We need the rigid part behind a toy robot's soft, glowing face. It carries the 1.3 mm silicone skin, lets through light from LEDs behind it, and turns a poke anywhere into a straight 2 mm stroke.

Datum: head axis, y backwards, z from the floor, mm. The face is 64 wide at its rim (y -17.5), spans z 67 to 97 and bulges 22 forwards. A guide bore runs along y at z 83, from y -25 (6.5 across) to y 7 (5.5 across). A return spring, 8.2 outside, bears on the guide's front and needs its other seat at y -32. A 2 × 6 screw with a 7 mm washer head retains the part at y 7. A silicone buffer with a 2.5 socket and a 4 mm nose must stop 0.8 short of a switch at z 92, y -6. Slots 3.8 × 2 at (±27, 93.6), y -6.5, may stop rotation. Fixed 4 mm bosses end at y -14, at (±29.6, 86.5) and (±12, 70.9). Pokes and pulls reach 70 N. Yearly need: 100,000.

Light has to pass and a child may lean on it, so this is clear polycarbonate, injection moulded as a 1.5 mm shell that follows the inside of the skin.

One stem, 5.2 mm at its end, fills the guide with 0.3 mm of play. With friction of 0.35 a 32 mm guide locks only for a push 32/(2 × 0.35) = 46 mm off centre, and the face's corners lie about 35 mm out. The stem is cored from the front, which avoids a thick lump. Its smallest section is about 15 mm², so a 70 N pull gives 5 MPa. The screw's pilot is 1.75 mm, because polycarbonate cracks round a tighter one.

Crossed fins on the stem seat the spring. A 3 mm pin above carries the buffer. Two tongues, 3 × 1.6 mm, run in the slots and stop rolling. Four feet, 2.6 mm across, end at y -16: after 2 mm they land on the bosses, and most of a hard poke bypasses the switch.

The part in build123d (millimetres):

```python
"""Pressure plate. Carries the skin on one long stem, which cannot cock, and presses the face switch."""

import math
from functools import cache
from build123d import *

WALL = 1.5
DRAFT, ROUND_DRAFT = 0.6, 0.9
PLAY = 0.1
LEAD, TIP = 0.4, 0.3  # lead-ins: the funnel of a hole and the chamfer of a peg
SCREW_L = 6
PILOT_D = 1.6
PC_PILOT_D = 1.75  # polycarbonate cracks round a tighter pilot
FIN = 1.3
BOWL = [(4, 62.9), (10, 63.4), (18, 65.2), (24, 67.4), (28, 69.6), (32.3, 73.2), (36, 78.3), (38, 85), (38.7, 92), (38.9, 100)]
HEAD_SEAM = -3
FACE_EDGE = -18.2
FRAME_TUCK = 2
WINDOW_LAND = 0.7
EAR_SCREW = (29.6, 86.5)
YOKE_SCREW = (12, 70.9)
BOSS_FRONT = -14
FACE = [(-3.5, 33.2, 67.1), (0, 31.8, 67.4), (4.4, 30.1, 67.8), (8.8, 28.1, 68.6), (13.2, 25.2, 70.6), (16.5, 21.4, 74.1), (19.1, 16.3, 79.7), (20.8, 10.5, 86.6), (21.6, 5.9, 92.5), (21.9, 2.2, 97.2)]
FACE_TOP = 96.7
SKIN = 1.3
PLATE_RIM, PLATE_TOP = FACE_EDGE + WINDOW_LAND, FACE_TOP - SKIN
FACE_TRAVEL, FACE_PLAY = 2, 0.3
STEM_Z, STEM_D, STEM_BORE, STEM_END = 83, 5.2, 3.1, 7
SPRING_SEAT = -32
SPRING_D = 8.2
FACE_FEET, FOOT_D = [(EAR_SCREW[0] - 1.5, EAR_SCREW[1]), (YOKE_SCREW[0], YOKE_SCREW[1] + 0.8)], 2.6
TONGUE, TONGUE_W, TONGUE_T = (27, 93.6), 3, 1.6
SWITCH_Z = 92
PIN_D = 3
BUFFER_GAP = 0.8
BUFFER_NOSE = 4
FRAME_Y = -6.5
BOARD_Y = -1
TACT_H = 5


def front_plane(y=0):
    return Plane((0, y, 0), x_dir=(1, 0, 0), z_dir=(0, -1, 0))


def outline(points, radius=0, grow=0):
    with BuildSketch() as sketch:
        turn = sum(a[0] * b[1] - a[1] * b[0] for a, b in zip(points, [*points[1:], points[0]]))
        Polygon(*(points if turn > 0 else points[::-1]), align=None)
        if grow:
            offset(amount=grow, kind=Kind.INTERSECTION)
        if radius:
            fillet(sketch.vertices(), radius)
    return sketch.face()


def rect(x0, x1, z0, z1, radius=0):
    return outline([(x0, z0), (x1, z0), (x1, z1), (x0, z1)], radius)


def tapered(face, height, draft):
    solid = Solid.extrude(face, (0, 0, height))
    return solid.draft(solid.faces().sort_by(Axis.Z)[1:-1], Plane.XY, draft) if draft else solid


def drawn(face, y0, y1, draft=DRAFT):
    """An outline (x, z) at y0, drawn along y to y1 and narrowing by the draft."""
    solid = tapered(face, abs(y1 - y0), draft)
    return front_plane(y0) * (solid if y1 < y0 else solid.mirror(Plane.XY))


def cone(start, end, d, draft, lead=0):
    """A round of diameter d at its start, which widens towards its end by the draft (or narrows, if that is negative).
    Its start may have a lead-in: positive for the funnel of a hole, negative for the chamfer of a peg."""
    way, slope = Vector(end) - Vector(start), math.tan(math.radians(draft))
    plane, far = Plane(start, z_dir=way), d / 2 + way.length * slope
    if lead:
        return plane * turned([(0, 0), (d / 2 + lead, 0), (d / 2 + abs(lead) * slope, abs(lead)), (far, way.length), (0, way.length)]).solid()
    return Solid.make_cone(d / 2, far, way.length, plane) if draft else Solid.make_cylinder(d / 2, way.length, plane)


def rod(x, z, d, y0, y1, draft=ROUND_DRAFT, lead=0):
    return cone((x, y0, z), (x, y1, z), d, draft, lead)


def pilot(x, z, mouth, floor, d=PILOT_D):
    """A screw's hole, which narrows from its mouth to its floor."""
    return rod(x, z, d + 0.06, mouth, floor, -DRAFT, LEAD / 2)


def fins(x, z, reach, root, shoulder, *turns):
    """Fins across a boss, whose ends are a shoulder."""
    return [drawn(Pos(x, z) * Rot(0, 0, turn) * rect(-reach, reach, -FIN / 2, FIN / 2), root, shoulder) for turn in turns]


def block(x0, x1, y0, y1, z0, z1):
    return Solid.make_box(abs(x1 - x0), abs(y1 - y0), abs(z1 - z0), Plane((min(x0, x1), min(y0, y1), min(z0, z1))))


def pair(*shapes):
    return [s for shape in shapes for s in (shape, shape.mirror(Plane.YZ))]


def common(shape, *others):
    with BuildPart() as result:
        add(shape)
        for other in others:
            add(other, mode=Mode.INTERSECT)
    return result.part


def less(shape, *others):
    with BuildPart() as result:
        add(shape)
        add(others, mode=Mode.SUBTRACT)
    return result.part


def inset_curve(points, inset):
    """Points of a curve, moved to its left."""
    spline = Edge.make_spline([Vector(p) for p in points])
    ways = [spline.tangent_at(Vector(p)) for p in points]
    return [(x - inset * way.Y, y + inset * way.X) for (x, y), way in zip(points, ways)]


def lofted(sections, ruled=False):
    with BuildPart() as body:
        loft(sections, ruled=ruled)
    return body.part


def turned(points, axis=Axis.Z):
    """An outline in the plane XZ, revolved."""
    with BuildPart() as body:
        revolve(Plane.XZ * outline(points), axis)
    return body.part


def revolved(points, seam):
    """A bowl through these points, closed above and below."""
    with BuildPart() as body:
        with BuildSketch(Plane.XZ.rotated((0, 0, seam))):
            with BuildLine():
                Spline(*points)
                Polyline(points[-1], (0, points[-1][1]), (0, points[0][1]), points[0])
            make_face()
        revolve(axis=Axis.Z)
    return body.part


@cache
def front_bowl(inset=0, seam=-90):
    """The front of the round head. At HEAD_SEAM it matches BOWL (radius, height) turned about the head's axis, and it closes in a little faster towards the face."""
    tuck = (FRAME_TUCK - HEAD_SEAM) ** 2 - HEAD_SEAM ** 2
    return Pos(0, FRAME_TUCK) * revolved([(math.sqrt(r * r + tuck), z) for r, z in inset_curve(BOWL, inset)], seam)


@cache
def face_body(inset=0):
    """Full cheeks and chin: each section is the outline of the head's opening for the face, less its play, drawn in towards the brow."""
    rim = bowl_section(WALL + FACE_PLAY, PLATE_RIM).edges().sort_by(SortBy.LENGTH)[-1]
    brow, (_, width, chin), depth = BOWL[-1][1], FACE[1], FACE[-1][0]
    curve = [rim @ (k / 16) for k in range(17)]
    sections = []
    for ahead, half, low in FACE:
        wide, high = half / width * (1 - inset / width), (brow - low) / (brow - chin) * (1 - inset / (brow - chin))
        points = [Vector(p.X * wide, PLATE_RIM - ahead * (1 - inset / depth), brow - (curve[0].Y - p.Y) * high) for p in curve]
        sections.append(Face(Wire([Edge.make_spline(points, parameters=list(range(17))), Edge.make_line(points[-1], points[0])])))
    return lofted(sections)


def bowl_section(inset, y):
    """The front bowl's outline (x, z) at y."""
    face = common(front_bowl(inset, 90), block(-50, 50, y, -50, 50, 110)).faces().filter_by(Plane.XZ).sort_by(Axis.Y)[-1]
    face = front_plane(y).to_local_coords(face)
    return face if face.normal_at().Z > 0 else -face


def ahead_of(y, top=FACE_TOP):
    return block(-45, 45, -45, y, 60, top)


def buffer_seat():
    return BOARD_Y - TACT_H - BUFFER_GAP - BUFFER_NOSE


def tongue_outline(grow=0):
    (x, z), w, t = TONGUE, TONGUE_W / 2, TONGUE_T / 2
    return rect(x - w - 2 * grow, x + w + 2 * grow, z - t - grow, z + t + grow)


def plate_cores():
    """The stem and the pin are cored from the front, under the skin; the pilot's core meets the stem's, and steadies it."""
    return [rod(0, STEM_Z, STEM_BORE, STEM_END - SCREW_L, -42), rod(0, SWITCH_Z, PIN_D - 1.8, buffer_seat() - 10, -42)]


inside = face_body(SKIN + WALL / 2).fuse(block(-45, 45, PLATE_RIM + 1, 20, 60, FACE_TOP))
with BuildPart() as plate:
    add(less(common(face_body(SKIN), ahead_of(PLATE_RIM, PLATE_TOP)), face_body(SKIN + WALL)))
    # Stem with fins that seat the spring, and the pin for the buffer
    for shape in (rod(0, STEM_Z, STEM_D, STEM_END, -40, lead=-LEAD), *fins(0, STEM_Z, SPRING_D / 2 + 0.5, -38, SPRING_SEAT, 45, -45), rod(0, SWITCH_Z, PIN_D, buffer_seat(), -40, lead=-TIP)):
        add(common(shape, inside))
    # Two tongues keep it from rolling, and four feet land on the fixed bosses
    tongue = drawn(tongue_outline(), FRAME_Y + WALL + 0.5, -31, -DRAFT)
    add(pair(common(tongue.chamfer(TIP, None, tongue.edges().group_by(Axis.Y)[-1]), inside)))
    add(pair(*(common(rod(x, z, FOOT_D, BOSS_FRONT - FACE_TRAVEL, -32), face_body(SKIN + PLAY)) for x, z in FACE_FEET)))
    add([pilot(0, STEM_Z, STEM_END, STEM_END - SCREW_L - 1, PC_PILOT_D), *plate_cores()], mode=Mode.SUBTRACT)

result = plate.part
```
